A small indoor robot runs on two driven wheels. This part is the running surface between each wheel's metal hub and a hard, smooth deck.

Measured along the axle from the inner face of the hub's boss:
- The hub is 55 mm in diameter from 5 to 8 mm and from 24 to 27 mm.
- Between them, from 8 to 24 mm, stands a knurled rim of 64 mm.
- The axle runs 38 mm above the deck.
- The wheel housing leaves a radius of 41 mm, from 3.5 to 31 mm along the axle.

Duty:
- Up to 100 N of wheel load at 2.5 m/s.
- Up to 2 N m of torque, in both directions.
- Frequent turning on the spot.
- Dry, with cardboard dust.

Needed: 6,000 a year.

The tyre must carry 100 N, pass on 2 N m and never creep on its hub. I injection-mould it in TPU straight over the finished hub, so there is no separate ring to stretch on or glue.

The axle height fixes the outside at 76 mm. That leaves 6 mm of TPU over the rim and 10.5 mm beside it. The TPU fills the steps on both sides of the rim, 3 mm wide and 4.5 mm high, so the tyre cannot walk off sideways. The knurl takes the torque: 2 N m at 32 mm radius is 63 N, spread over the whole rim.

The tyre is 22 mm wide, as wide as the hub's seat, and stays 1.5 mm clear of the housing's inner wall and 3 mm clear round the tread. Both tread edges have a 3 mm radius. This leaves a flat tread of 16 mm and no sharp edge to scrub when the robot turns on the spot.

The part in build123d (millimetres):

```python
"""Tyre."""

from build123d import *

WHEEL_D, TYRE_W, HUB_D = 76, 22, 55
HUB_BOSS_D = 24
HUB_BOSS_L = 5
HUB_RIM_D = 64
HUB_RIM_W = 16
HUB_L = HUB_BOSS_L + TYRE_W


def outline(points, radius=0):
    """A polygon, with its corners rounded."""
    area = sum(a[0] * b[1] - a[1] * b[0] for a, b in zip(points, [*points[1:], points[0]]))
    with BuildSketch() as sketch:
        Polygon(*(points if area > 0 else points[::-1]), align=None)
        if radius:
            fillet(sketch.vertices(), radius)
    return sketch.sketch


def half_section(*points):
    """The section of a round piece about Z, from (radius, z) points."""
    return Plane.XZ * outline(points)


def hub_profile():
    """The hub's outside, (radius, z), from the boss to the outer face; the tyre grips the raised rim, which is knurled."""
    boss, r, rim, edge = HUB_BOSS_D / 2, HUB_D / 2, HUB_RIM_D / 2, (TYRE_W - HUB_RIM_W) / 2
    return [(boss - 0.5, 0), (boss, 0.5), (boss, HUB_BOSS_L), (r, HUB_BOSS_L), (r, HUB_BOSS_L + edge), (rim, HUB_BOSS_L + edge), (rim, HUB_L - edge), (r, HUB_L - edge), (r, HUB_L)]


with BuildPart() as tyre:
    revolve(half_section(*hub_profile()[3:], (WHEEL_D / 2, HUB_L), (WHEEL_D / 2, HUB_BOSS_L)))
    fillet(tyre.edges().filter_by(GeomType.CIRCLE).group_by(SortBy.RADIUS)[-1], 3)

result = tyre.part
```
